Eight spring contacts of an RJ45 jack need a part that holds them in line on a circuit board while a plug presses on them. Sizes in mm from the middle of the jack's face at its lower edge, y rearward, z up.

- Contacts: strip 0.48 wide and 0.4 thick, at 1.02 pitch. Each has a level leg with its middle at z 3.1, a front loop of mid-radius 1.0 about y 2.6, z 4.1, and an arm that rises rearward. They are pushed on from the front. Leg and loop must flex ahead of y 7.2.
- Solder tails go down from y 9.8 and 11.6.
- Board: top at z 2.5, with 1.2 holes at x ±4.55, y 7.8, 1.0 deep.
- Housing: channel 10.0 wide, floor z 2.6, front wall y 1.25; beside it, room 12.0 wide from y 2.9, up to z 3.9.
- The plug's underside runs at z 5.4.
- Each contact presses with up to 1.7 N.
- Flammability V-0. One million pieces a year.

The grip on the legs ends 1.0 mm ahead of the nearest solder tails, so I choose PBT-GF30 V-0, which bears soldering heat better than polycarbonate. It is injection moulded.

The contacts wrap round a web 1.0 thick with a rounded nose, which leaves 0.3 free inside the loop. Nine ribs stand between and beside them. The grooves are 0.58 wide, so a 0.48 strip moves freely and at least 0.41 of plastic remains between neighbours. From y 7.2 to 8.6 the lower grooves narrow to 0.46 and grip the legs, so only the part ahead of that flexes.

The mould parts through the middle of the web, at z 4.1. All grooves open up or down from there with 0.6 degrees of draft, so they need no slide. The ribs end at z 5.3, just under the plug.

Two side rails stand on the board. Each has a peg for a press fit in its 1.2 hole: a core of 1.1 diameter with three crush ribs, 0.2 wide and reaching out to a diameter of 1.28. A solid peg of 1.28 would fail in two ways. It would have to shrink by 6%, while PBT-GF30 breaks at 2 to 3%, so it would shave or crush instead of pressing home. It would also jut 0.08 inward past the rail's foot, only 0.2 below the ribs, and this undercut would lock the part in the mould. The core clears the hole by 0.05 all round, so only the outer 0.04 of each crush rib has to give way. One crush rib points straight away from the contacts, so that the whole peg lies within the rail's foot.

The part in FreeCAD (millimetres):

```python
"""Contact carrier."""

import math

import FreeCAD as App
import Part
from FreeCAD import Vector

DRAFT = 0.6
PLAY = 0.1
PORT_L = 9.7
CHANNEL_W = 10.0
SHELF_Y, SHELF_Z = 2.9, 2.6  # under the carrier's nose
NOSE_ROOM_W = 12.0
BOARD_Z, BOARD_T, BOARD_Y = 1.5, 1.0, (SHELF_Y + 2 * PLAY, 25.5)
BOARD_TOP = BOARD_Z + BOARD_T
RAIL_TOP = BOARD_TOP + 1.2
PEG_HOLE = 1.2
CARRIER_PEG = (4.55, 7.8)
TIGHT = 0.08  # by so much the pegs' crush ribs reach wider than the holes
PEG_CORE, CRUSH_W = 1.1, 0.2  # the core clears its hole and stays within the rail's foot
PITCH, STRIP_W, STRIP_T = 1.02, 0.48, 0.4  # RJ45 contacts, IEC 60603-7
LOOP_Y, LOOP_Z, LOOP_R = 2.6, 4.1, 1.0
LEG_Z = LOOP_Z - LOOP_R
CARRIER_Y, RIB_TOP, GROOVE = (1.4, 8.6), 5.3, 0.58
WEB_T, GRIP_Y = 1.0, 7.2  # ahead of the grip, leg and loop bend clear of the web


def drafted(center, w, l, h, taper):  # a block on a w x l base, up or down by h, narrower at its far end if taper > 0
    inset = abs(h) * math.tan(math.radians(taper))
    x, y = w / 2, l / 2
    block = Part.makeWedge(-x, 0, -y, inset - y, inset - x, x, abs(h), y, y - inset, x - inset)
    block.rotate(Vector(0, 0, 0), Vector(1, 0, 0), 90 if h > 0 else -90)
    block.translate(center)
    return block


def pegs(place):  # two that are pressed into the board, each with three crush ribs, one of which points outward
    x, y = place
    core = Part.makeCylinder(PEG_CORE / 2, BOARD_T)
    crush_rib = Part.makeBox(PEG_CORE / 2, CRUSH_W, BOARD_T, Vector(PEG_CORE / 4, -CRUSH_W / 2, 0))
    crush_ribs = [crush_rib.rotated(Vector(0, 0, 0), Vector(0, 0, 1), angle) for angle in (0, 120, 240)]
    radius, chamfer = (PEG_HOLE + TIGHT) / 2, 0.15
    outline = Part.makeCone(radius - chamfer, radius, chamfer).fuse(
        Part.makeCylinder(radius, BOARD_T - chamfer, Vector(0, 0, chamfer))
    )
    peg = outline.common(core.multiFuse(crush_ribs))
    mirrored = peg.mirror(Vector(0, 0, 0), Vector(1, 0, 0))
    return [peg.translated(Vector(x, y, BOARD_Z)), mirrored.translated(Vector(-x, y, BOARD_Z))]


nose, end = CARRIER_Y
rib_foot, width, low, high = SHELF_Z + PLAY, CHANNEL_W - 4 * PLAY, LOOP_Z - WEB_T / 2, LOOP_Z + WEB_T / 2
rail_w = NOSE_ROOM_W / 2 - PLAY - 4 * PITCH + 0.1
groove_xs = [(i - 3.5) * PITCH for i in range(8)]

ribs = Part.makeBox(2 * width, end - nose, RIB_TOP - rib_foot, Vector(-width, nose, rib_foot))
nose_edges = [e for e in ribs.Edges if e.BoundBox.YMax < nose + 0.01 and e.BoundBox.XLength > width]
ribs = ribs.makeFillet(0.5, nose_edges)
grooves = [
    drafted(Vector(x, PORT_L / 2, LOOP_Z), GROOVE, PORT_L, h, -DRAFT)
    for x in groove_xs
    for h in (2 * LOOP_R, -2 * LOOP_R)
]

# the web that the contacts wrap round, and the grip under its rear end
web_outline = Part.makePolygon(
    [
        Vector(-width, LOOP_Y, low),
        Vector(-width, GRIP_Y - 0.1, low),
        Vector(-width, GRIP_Y, rib_foot),
        Vector(-width, end, rib_foot),
        Vector(-width, end, high),
        Vector(-width, LOOP_Y, high),
    ]
)
web_nose = Part.Arc(
    Vector(-width, LOOP_Y, high),
    Vector(-width, LOOP_Y - WEB_T / 2, LOOP_Z),
    Vector(-width, LOOP_Y, low),
).toShape()
web = Part.Face(Part.Wire(web_outline.Edges + [web_nose])).extrude(Vector(2 * width, 0, 0))

# grooves that grip the legs
leg_grooves = [
    drafted(Vector(x, PORT_L / 2, LEG_Z + STRIP_T / 2), STRIP_W - 0.02, PORT_L, -LOOP_R, -DRAFT)
    for x in groove_xs
]

# draft from the parting line
parting = Vector(0, end / 2, LOOP_Z)
envelope = drafted(parting, width, end, 2 * LOOP_R, DRAFT).fuse(
    drafted(parting, width, end, -2 * LOOP_R, DRAFT)
)

rail_x = NOSE_ROOM_W / 2 - PLAY - rail_w / 2
rail_y = BOARD_Y[0], end - PLAY
rails = [
    drafted(Vector(x, sum(rail_y) / 2, RAIL_TOP), rail_w, rail_y[1] - rail_y[0], BOARD_TOP - RAIL_TOP, DRAFT)
    for x in (-rail_x, rail_x)
]

carrier = ribs.cut(grooves).fuse(web).cut(leg_grooves).common(envelope)
result = carrier.multiFuse(rails + pegs(CARRIER_PEG)).removeSplitter()
Part.show(result)
```
